Job: cover a row of microscope slides, hold their index card and latch shut. Datum: box centre in the rim plane, x along the box, y towards the hinge, z up; mm.
- Base: 208×83 outline, with a front bulge 32.5 wide to y −44. Its lip, 204.6×79.6 outside, rises 1.5, and 4.5 at the rear.
- Slide tops reach z 8; the card is 203.6×78.6×0.3.
- Sprung hook: shank from x −0.6, barb to x −2, y −42.6 to −40.6, top z 4.8. Barb underside: z 1.65 at the shank, rising 10° to its tip. The closing lid pushes it towards +x. Pull: 30 N.
- Hinges: 2×24 pins at x ±74, y 42.9, z −1.8; base knuckles 9.5 wide, topping out at z 0.7. Recesses in the base, at least 28.4 wide, take the lid's hinge parts: 2.7 in radius below the pins' axis, and from there straight up to the rim at y 40.2. A base ledge, 2.7 from that axis, stops the lid at 110°.
- Box above: corner feet, 190.6×64.6 inside; 39 N.
- Label 60×20 on top.
- Ethanol wipes; 60,000 a year.

I mould it in ABS as a shallow tray: 2 mm ceiling, 1.5 mm walls and 1 degree of draft. The 9.5 mm inside height leaves 1.2 mm between card and tallest slide.

The hook needs something to catch, so a peg 3.2 mm wide and 2 mm deep stands on the hood's inner wall. Its top slopes 10 degrees to match the barb, and a rib 1 mm wide at the ceiling helps to hang it. The space above the peg is undercut, which costs a loose core in the mould.

Each hinge has two lugs, 0.2 mm clear of the knuckle, cored out to avoid thick plastic. The pin slides into a 2.05 mm bore up to a shoulder, and a heat stake closes the bore behind it. Nothing is pressed, so ethanol finds less standing stress. Flat backs on the lugs meet the ledge.

Four ridges, 190 x 64 mm outside, sit 0.3 mm inside the feet above. A frame 0.6 mm high surrounds the label.

The model, in FreeCAD:

```python
"""Lid. Shut, with its rim on z = 0; its origin is on the hood's inner wall, where the peg stands."""

import FreeCAD as App
import Part
from FreeCAD import Vector
from math import radians, tan

LENGTH, WIDTH = 208, 83
LID_H = 11.5
CORNER_R, EDGE_R, INNER_R, ROOT_R = 2.5, 2, 0.8, 0.5
WALL, LID_WALL = 2.7, 1.5
CEILING = 2
DRAFT = 1
PLAY = 0.2
RIM_LEAD = 0.3  # leads the lid's rim over the lip
RIDGE_L, RIDGE_W, RIDGE_R, RIDGE_LEG, RIDGE_T, RIDGE_H = 190, 64, 6, 13.5, 1.8, 1.4
RIDGE_END_R = 0.8
FRAME_L, FRAME_W, FRAME_R, FRAME_T, FRAME_H = 96, 29, 8, 1.2, 0.6
DIVIDER_X = -26
HINGE_X, KNUCKLE_W = 74, 9.5
SET_BACK, DROP = 1.4, 1.8  # the axis lies behind and below the seam
HINGE_Y = WIDTH / 2 + SET_BACK
HINGE_W = 28
KNUCKLE_R = 2.5
HEEL, HEEL_L = KNUCKLE_R + PLAY, 4  # the lugs' flat backs, from the axis
PIN_D, PIN_L, PIN_SUNK, PIN_LEAD = 2, 24, 2.5, 0.3
PIN_HOLE, VENT, STAKE_D, STAKE_DEPTH = 2.05, 1.2, 1.5, 0.8
LUG_W, CHEEK, LUG_FLOOR = (HINGE_W - KNUCKLE_W) / 2 - PLAY, 2.6, 0.5
NOTCH_H = 1.2
HOOD_W, BULGE, HOOD_WALL = 32.5, 2.5, 1.2
HOOD_R, HOOD_EDGE_R = 1.5, 1
FRONT_Y = -WIDTH / 2 - BULGE
POCKET_W = 30
PEG_X, PEG_Y, PEG_W, PEG_H, PEG_R = -2.4, FRONT_Y + HOOD_WALL, 3.2, 1.6, 0.2
PEG_L = 2  # as long as the hook is thick, to bear under nearly all of it
DRAW_DOWN = tan(radians(10))  # the self-locking slope on which the barb draws the peg down
STAY_T = 1  # a rib that hangs the peg from the ceiling
HINGES = [(-HINGE_X, 0), (HINGE_X, 0)]
ORIGIN, X_DIR, Y_DIR, Z_DIR = Vector(0, 0, 0), Vector(1, 0, 0), Vector(0, 1, 0), Vector(0, 0, 1)


def rounded_rectangle(length, width, radius, z=0):
    """The wire of a rounded rectangle, centred on the z axis."""
    x, y = length / 2 - radius, width / 2 - radius
    arcs = [Part.makeCircle(radius, Vector(cx, cy, z), Z_DIR, 90 * i, 90 * i + 90)
            for i, (cx, cy) in enumerate([(x, y), (-x, y), (-x, -y), (x, -y)])]
    edges = []
    for i, arc in enumerate(arcs):
        following = arcs[(i + 1) % 4]
        edges += [arc, Part.makeLine(arc.Vertexes[-1].Point, following.Vertexes[0].Point)]
    return Part.Wire(edges)


def rounded_block(length, width, radius, height):
    """A rounded rectangle extruded straight up from z = 0."""
    return Part.Face(rounded_rectangle(length, width, radius)).extrude(Vector(0, 0, height))


def drafted_block(length, width, radius, height):
    """A rounded rectangle that rises from z = 0 and narrows by the draft."""
    inset = height * tan(radians(DRAFT))
    return Part.makeLoft([rounded_rectangle(length, width, radius),
                          rounded_rectangle(length - 2 * inset, width - 2 * inset, radius - inset, height)], True, True)


def edges_at_height(shape, z):
    return [e for e in shape.Edges if abs(e.CenterOfMass.z - z) < 0.001]


def edges_at_points(shape, points):
    return [e for e in shape.Edges if any((e.CenterOfMass - p).Length < 0.001 for p in points)]


def corner_ridges(length, width, radius, height, side_t=RIDGE_T):
    """Four L-shaped ridges with round ends, at the corners of a rounded rectangle, standing on z = 0."""
    end_x, end_y = RIDGE_L / 2 - RIDGE_LEG, RIDGE_W / 2 - RIDGE_LEG
    ridges = rounded_block(length, width, radius, height)
    ridges = ridges.cut(rounded_block(length - 2 * RIDGE_T, width - 2 * side_t, radius - RIDGE_T, height))
    ridges = ridges.cut(Part.makeBox(2 * end_x, WIDTH, height, Vector(-end_x, -WIDTH / 2, 0)))
    ridges = ridges.cut(Part.makeBox(LENGTH, 2 * end_y, height, Vector(-LENGTH / 2, -end_y, 0)))
    ends = [e for e in edges_at_height(ridges, height / 2)
            if abs(abs(e.CenterOfMass.x) - end_x) < 0.001 or abs(abs(e.CenterOfMass.y) - end_y) < 0.001]
    ridges = ridges.makeFillet(RIDGE_END_R, ends)
    return ridges.makeFillet(RIDGE_T / 3, edges_at_height(ridges, height))


def lid_lugs(staked):
    """The two lugs of the right hinge: they hold the pin captive, and their flat backs stop the open lid on the base's ledge."""
    top = DROP + LID_H - CEILING / 2
    axis = Vector(KNUCKLE_W / 2 + PLAY, HINGE_Y, -DROP)
    back = [(KNUCKLE_R, 0), (HEEL, DROP / 3), (HEEL, HEEL_L + 2 * PLAY), (0, top), (-KNUCKLE_R, top), (-KNUCKLE_R, 0)]
    points = [axis + Vector(0, y, z) for y, z in back]
    knuckle = Part.Arc(points[-1], axis + Vector(0, 0, -KNUCKLE_R), points[0]).toShape()
    outline = Part.Wire([knuckle] + Part.makePolygon(points).Edges)
    lug = Part.Face(outline).extrude(Vector(LUG_W, 0, 0))
    lug = lug.makeFillet(HOOD_EDGE_R, edges_at_points(lug, [axis + Vector(LUG_W / 2, 0, top)]))

    # Cored out from above, between two cheeks
    spread = LID_H * tan(radians(DRAFT))
    x1, x2 = (HINGE_W - LUG_W) / 2 - (LUG_W / 2 - CHEEK), (HINGE_W - LUG_W) / 2 + (LUG_W / 2 - CHEEK)
    y1, y2 = WIDTH / 2 + PLAY, WIDTH / 2 + PLAY + 2 * HEEL_L
    # The wedge widens along y, and is then turned upright
    hollow = Part.makeWedge(x1, LUG_FLOOR, -y2, -y2 - spread, x1 - spread,
                            x2, LUG_FLOOR + LID_H, -y1, -y1 + spread, x2 + spread)
    lug = lug.cut(hollow.rotated(ORIGIN, X_DIR, 90))
    lugs = lug.fuse(lug.mirror(ORIGIN, X_DIR))

    # The pin slips in up to a shoulder; a hot tip then stakes the lug's wall into the bore behind it
    mouth, inwards = Vector(HINGE_W / 2, HINGE_Y, -DROP), Vector(-1, 0, 0)
    sink_r = PIN_D / 2 + PIN_LEAD
    lugs = lugs.cut(Part.makeCylinder(PIN_HOLE / 2, PIN_L + PIN_SUNK, mouth, inwards))
    lugs = lugs.cut(Part.makeCone(sink_r, 0, sink_r, mouth, inwards))
    lugs = lugs.cut(Part.makeCylinder(VENT / 2, HINGE_W, mouth, inwards))
    if staked:
        stake = Vector(HINGE_W / 2 - PIN_SUNK + (STAKE_D + PLAY) / 2, HINGE_Y - STAKE_DEPTH, -DROP)
        lugs = lugs.fuse(Part.makeCylinder(STAKE_D / 2, 2 * STAKE_DEPTH, stake + Vector(0, PIN_HOLE / 2, 0), Y_DIR))
        lugs = lugs.removeSplitter()
        lugs = lugs.cut(Part.makeCylinder(STAKE_D / 2, 2 * STAKE_DEPTH, stake + Vector(0, KNUCKLE_R, 0), Y_DIR))
    return lugs.removeSplitter()


staked = True

lid = drafted_block(LENGTH, WIDTH, CORNER_R, LID_H)
lid = lid.makeFillet(EDGE_R, edges_at_height(lid, LID_H))

# Hood over the latch
hood = drafted_block(HOOD_W, 4 * BULGE, HOOD_R, LID_H)
hood = hood.makeFillet(HOOD_EDGE_R, edges_at_height(hood, LID_H))
lid = lid.fuse(hood.translated(Vector(0, FRONT_Y + 2 * BULGE, 0))).removeSplitter()

# Hollow of the lid and of the hood
inner_l, inner_w = LENGTH - 2 * LID_WALL, WIDTH - 2 * LID_WALL
hollow = drafted_block(inner_l, inner_w, CORNER_R - LID_WALL, LID_H - CEILING)
hollow = hollow.makeFillet(ROOT_R, edges_at_height(hollow, LID_H - CEILING))
lid = lid.cut(hollow).removeSplitter()
rim = [e for e in edges_at_height(lid, 0)
       if abs(e.CenterOfMass.x) < inner_l / 2 + 0.01 and abs(e.CenterOfMass.y) < inner_w / 2 + 0.01]
lid = lid.makeChamfer(RIM_LEAD, rim)
pocket = drafted_block(POCKET_W, 3 * BULGE, INNER_R, LID_H - CEILING)
lid = lid.cut(pocket.translated(Vector(0, PEG_Y + 1.5 * BULGE, 0))).removeSplitter()

# Peg that the latch hooks over, and its stay
left, right, ceiling = PEG_X - PEG_W / 2, PEG_X + PEG_W / 2, LID_H - CEILING
crest = PEG_H + PEG_W / 2 * DRAW_DOWN
profile = [(left, 0), (right, 0), (right, PEG_H), (PEG_X, crest),
           (PEG_X, ceiling), (PEG_X - STAY_T, ceiling), (left, PEG_H), (left, 0)]
peg = Part.Face(Part.makePolygon([Vector(x, PEG_Y, z) for x, z in profile])).extrude(Vector(0, PEG_L, 0))
mid_y = PEG_Y + PEG_L / 2
peg = peg.makeFillet(ROOT_R, edges_at_points(peg, [Vector(left, mid_y, 0), Vector(right, mid_y, 0), Vector(PEG_X, mid_y, crest)]))
peg = peg.makeFillet(PEG_R, edges_at_points(peg, [Vector(right, mid_y, PEG_H)]))
lid = lid.fuse(peg).removeSplitter()

# Hinges: lugs, and a notch that clears the base's knuckle
lugs = lid_lugs(staked)
mirrored_lugs = lugs.mirror(ORIGIN, X_DIR)
lid = lid.multiFuse([lugs.translated(Vector(HINGE_X, 0, 0)), mirrored_lugs.translated(Vector(-HINGE_X, 0, 0))]).removeSplitter()
notch_w = KNUCKLE_W + 2 * PLAY
for x, y in HINGES:
    lid = lid.cut(Part.makeBox(notch_w, 2 * WALL, 2 * NOTCH_H, Vector(x - notch_w / 2, y + WIDTH / 2 - WALL, -NOTCH_H)))
lid = lid.removeSplitter()

# Label frame and stacking ridges
divider = Part.makeBox(FRAME_T, FRAME_W - FRAME_T, FRAME_H, Vector(DIVIDER_X - FRAME_T / 2, -(FRAME_W - FRAME_T) / 2, 0))
windows = rounded_block(FRAME_L - 2 * FRAME_T, FRAME_W - 2 * FRAME_T, FRAME_R - FRAME_T, FRAME_H).cut(divider)
frame = rounded_block(FRAME_L, FRAME_W, FRAME_R, FRAME_H).cut(windows)
frame = frame.makeFillet(FRAME_T / 3, edges_at_height(frame, FRAME_H))
ridges = corner_ridges(RIDGE_L, RIDGE_W, RIDGE_R, RIDGE_H)
on_top = Vector(0, 0, LID_H)
lid = lid.multiFuse([frame.translated(on_top), ridges.translated(on_top)]).removeSplitter()

result = lid.translated(Vector(0, -PEG_Y, 0))
Part.show(result)
```
